This roller pulls a 150 mm wide fabric belt with 1.2 N·m, 5 at peak, at about 230 rpm, while the belt's tension loads it with 540 N; 200 are made a year. Along its axis, from the belt's centre plane, one 12 × 24 × 6 mm ball bearing sits from +83 to +89 mm and the other, which floats, from −81 to −87 mm, in plates whose inner faces lie at +83 and −82 mm. A toothed pulley with a 12.02 mm bore fills +93 to +122 mm, with its set screw at +117.5 mm and a lasting belt pull of 130 N at +103 mm, and the bed that carries the belt lies 20 mm above the axis.

Since the bed lies 20 mm above the axis, the drum is 40 mm across and the belt leaves it level. It is 160 mm long, 5 mm wider than the belt on each side, and still clears both plates.

Everything is round and on one axis, so I turn drum and journals from one solid bar of free-cutting steel. The middle 80 mm are cylindrical; from there the drum tapers by 0.3 mm in radius toward each end, and this crown keeps the belt centred.

A bare drum would slip before the peak: smooth steel grips the fabric with a friction of about 0.2, which over half a turn lets the strands differ by e^(0.2π) = 1.87 times, so 540 N of tension pull with 540 × 0.87 / 2.87 = 164 N, or 3.3 N·m, enough for 1.2 but not for 5. So I turn the drum's steel to a plain 36 mm and have 2 mm of rubber bonded on and ground to the crown. With a friction of 0.35 the strands may differ by e^(0.35π) = 3.0 times, and 540 × 2.0 / 4.0 = 270 N grip up to 5.4 N·m. The program draws the finished drum, rubber included.

Collars of 15 mm touch only the bearings' inner rings. The journals are 12.01 mm, a light press. The drive end runs on to 124 mm and carries a flat, 12 mm long, under the pulley's set screw. The toothed belt pulls 17 mm outside the bearing's middle: 130 × 17 / 170 = 13 MPa in the 12 mm shaft, and about twice that at peak torque, which is little.

The part in CadQuery (millimetres):

```python
"""Drive roller."""

import cadquery as cq

LEAD_IN = 0.5
BEARING_FIT = 0.01  # both journals are this much larger than the bearings' bore
GRID = 45
NEAR_Y = -761
FAR_Y = -530
ROLLER_D = 40  # over 2 mm of bonded rubber, ground to the crown; the steel under it is a plain 36
ROLLER_W = 160
CROWN = 0.3
JOURNAL, JOURNAL_FLAT, COLLAR = 12, 5.3, 15  # 6901 bearings
BED_W = FAR_Y - NEAR_Y - GRID
BED_T = 2
END_PLATE_T = 8
ROLLER_BEARING_W = 6
ROLLER_FLOAT = 1
SHIM_T = 1
END_PLATE_Y = BED_W / 2 - BED_T - END_PLATE_T
FAR_PLATE_Y = END_PLATE_Y - SHIM_T
PULLEY_Y = 93
PULLEY_W = 20
PULLEY_HUB = 9

SHAFT_END = PULLEY_Y + PULLEY_W + PULLEY_HUB + 2


def roller_end(reach, shoulder):
    """One end of a roller, from its tip to where the crown's taper ends."""
    r, half = (JOURNAL + BEARING_FIT) / 2, ROLLER_W / 2
    return [
        (r - LEAD_IN, reach),
        (r, reach - LEAD_IN),
        (r, shoulder),
        (COLLAR / 2, shoulder),
        (COLLAR / 2, half),
        (ROLLER_D / 2 - 1, half),
        (ROLLER_D / 2 - CROWN, half - 0.7),
        (ROLLER_D / 2, half / 2),
    ]


STUB = END_PLATE_Y + ROLLER_BEARING_W + 1
FAR_STUB, FAR_SHOULDER = STUB - SHIM_T, FAR_PLATE_Y - ROLLER_FLOAT

profile = [
    (0, SHAFT_END),
    *roller_end(SHAFT_END, END_PLATE_Y),
    *[(r, -z) for r, z in reversed(roller_end(FAR_STUB, FAR_SHOULDER))],
    (0, -FAR_STUB),
]

shaft_flat = cq.Workplane("XY", origin=(0, JOURNAL_FLAT, SHAFT_END - 12)).box(
    JOURNAL, 2, 12, centered=(True, False, False)
)

result = (
    cq.Workplane("XZ")
    .polyline(profile)
    .close()
    .revolve(360, (0, 0, 0), (0, 1, 0))
    .cut(shaft_flat)
)
```
